A toy robot changes from rolling to spinning when its motor reverses. This part makes the change: it carries two small gears round a shaft and swings 26° between two stops.

Distances along the 1.5 mm steel shaft are from the robot's middle plane outward. A spring, 2.6 mm across, presses on the part at 7.6 with 0.17 N. It pushes the part against the end of a sun gear at 11.6, so that it turns with the shaft until stopped. The two gears, bore 1.48 mm, run from 11.7 to 14.0; a flange on the sun gear at 14.1 keeps them on. Their centres lie 4.0 mm from the shaft and 155° apart.

The stops are sloping faces on a wall between 10.2 and 11.2. At each end of travel the face lies 1.3 mm below the line from shaft to gear centre.

A working gear can load its support with 6.1 N, but only when the clutch in the drive slips. Greased, indoors. 200,000 a year.

Plate, hub and both gear studs are a single moulding, so no pins need pressing in. I choose injection moulded PA6, which is tough and a different plastic from the acetal gears that turn on it.

The plate is 1 mm thick, from 10.6 to 11.6, where it overlaps the stop wall by 0.6 mm. Its arms are 2.6 mm wide, so their edges land on the stops at the right angle. The 3.2 mm hub extends the bore to 4 mm. This length keeps the rocker square on the shaft although its gears pull to one side. The bore is 1.58 mm, a free fit.

The studs are 1.4 mm in diameter and end at 14.0, short of the flange. With 6.1 N at the middle of the gear, 1.25 mm from the plate, the root sees 6.1 × 1.25 / (π × 1.4³ / 32) = 28 MPa. That is acceptable for a load that comes only when the clutch slips.

CAD program (CadQuery, mm):

```python
"""Rocker. Along z, outward from the middle of the robot. The drag spring presses it against the sun gear, so that it turns with the shaft until an arm lands on the stop."""

import math
import cadquery as cq

RIB_DRAFT = 0.6  # degrees
GAP = 0.1  # added to the hub's radius for the disc in the plate
AXLE_Y = -7.2
WHEEL_R = 10.5
LEAD_IN = 0.3


class Teeth:
    def __init__(self, module, count, shift, thinned):
        self.module, self.count, self.shift, self.thinned = module, count, shift, thinned


PRESSURE = 20
SHIFT = 0.38
OUTPUT, LEFT_WHEEL = Teeth(0.4, 10, SHIFT, 0), Teeth(0.4, 30, -SHIFT, 0.08)
SUN, PLANET, RIGHT_WHEEL = Teeth(0.35, 10, SHIFT, 0), Teeth(0.35, 12, 0.1, 0.05), Teeth(0.35, 30, -SHIFT, 0.07)
CROSS_RISE, IDLER_RISE, ROCKER_TRAVEL = 47, 6.5, 26  # degrees
PLAY = 0.08
SUN_X = (11.6, 14.1)
PLANET_X = (11.7, 14)
ROCKER_X = (7.6, 10.6)
SHAFT_D = 1.5
STUD_D = 1.4
ROCKER_W = 2.6
ROCKER_HUB = 3.2


def toward(origin, distance, angle):
    return origin[0] + distance * math.cos(math.radians(angle)), origin[1] + distance * math.sin(math.radians(angle))


def bearing(a, b):
    return math.degrees(math.atan2(b[1] - a[1], b[0] - a[0]))


def apex(a, from_a, b, from_b):
    """The point at these distances from a and b, left of the line from a to b."""
    base = math.dist(a, b)
    return toward(a, from_a, bearing(a, b) + math.degrees(math.acos((from_a**2 + base**2 - from_b**2) / (2 * from_a * base))))


def involute(angle):
    return math.tan(angle) - angle


def centres(a, b):
    """The centre distance of two shifted gears; their backlash comes off the teeth."""
    angle = working = math.radians(PRESSURE)
    for _ in range(6):
        working -= (involute(working) - involute(angle) - 2 * math.tan(angle) * (a.shift + b.shift) / (a.count + b.count)) / math.tan(working) ** 2
    return a.module * (a.count + b.count) / 2 * math.cos(angle) / math.cos(working)


AXLE = (AXLE_Y, WHEEL_R)
CROSS = toward(AXLE, centres(OUTPUT, LEFT_WHEEL), CROSS_RISE)
IDLER = toward(AXLE, centres(PLANET, RIGHT_WHEEL), IDLER_RISE)
ROCKER_L = centres(SUN, PLANET)
SWING = apex(CROSS, ROCKER_L, IDLER, centres(PLANET, PLANET))  # running forward, the rear swing gear meshes with the idler
SPIN = apex(AXLE, centres(PLANET, RIGHT_WHEEL), CROSS, ROCKER_L)  # in reverse, the front one comes down here on the right axle gear, and the robot spins
SPIN_LIFTED = toward(CROSS, ROCKER_L, bearing(CROSS, SPIN) - ROCKER_TRAVEL)


def at_z(z):
    return cq.Workplane("XY").workplane(offset=z)


def seat(d, z):
    """A bore along z, with a lead-in at each end."""
    r = d / 2
    points = [(0, z[0]), (r + LEAD_IN, z[0]), (r, z[0] + LEAD_IN), (r, z[1] - LEAD_IN), (r + LEAD_IN, z[1]), (0, z[1])]
    return cq.Workplane("XZ").polyline(points).close().revolve(360, (0, 0), (0, 1))


studs = [(CROSS[0] - y, z - CROSS[1]) for y, z in (SWING, SPIN_LIFTED)]
plate = SUN_X[0] - ROCKER_X[1]

rocker = at_z(ROCKER_X[1]).circle(ROCKER_HUB / 2 + GAP).extrude(plate)
for x, y in studs:
    arm = at_z(ROCKER_X[1]).center(x / 2, y / 2).slot2D(ROCKER_L + ROCKER_W, ROCKER_W, bearing((0, 0), (x, y))).extrude(plate)
    rocker = rocker.union(arm)

hub = at_z(ROCKER_X[0]).circle(ROCKER_HUB / 2).extrude(ROCKER_X[1] - ROCKER_X[0], taper=-RIB_DRAFT)
rocker = rocker.union(hub)

pins = at_z(SUN_X[0]).pushPoints(studs).circle(STUD_D / 2).extrude(PLANET_X[1] - SUN_X[0]).faces(">Z").edges().chamfer(LEAD_IN)
rocker = rocker.union(pins)

result = rocker.cut(seat(SHAFT_D + PLAY, (ROCKER_X[0], SUN_X[0])))
```
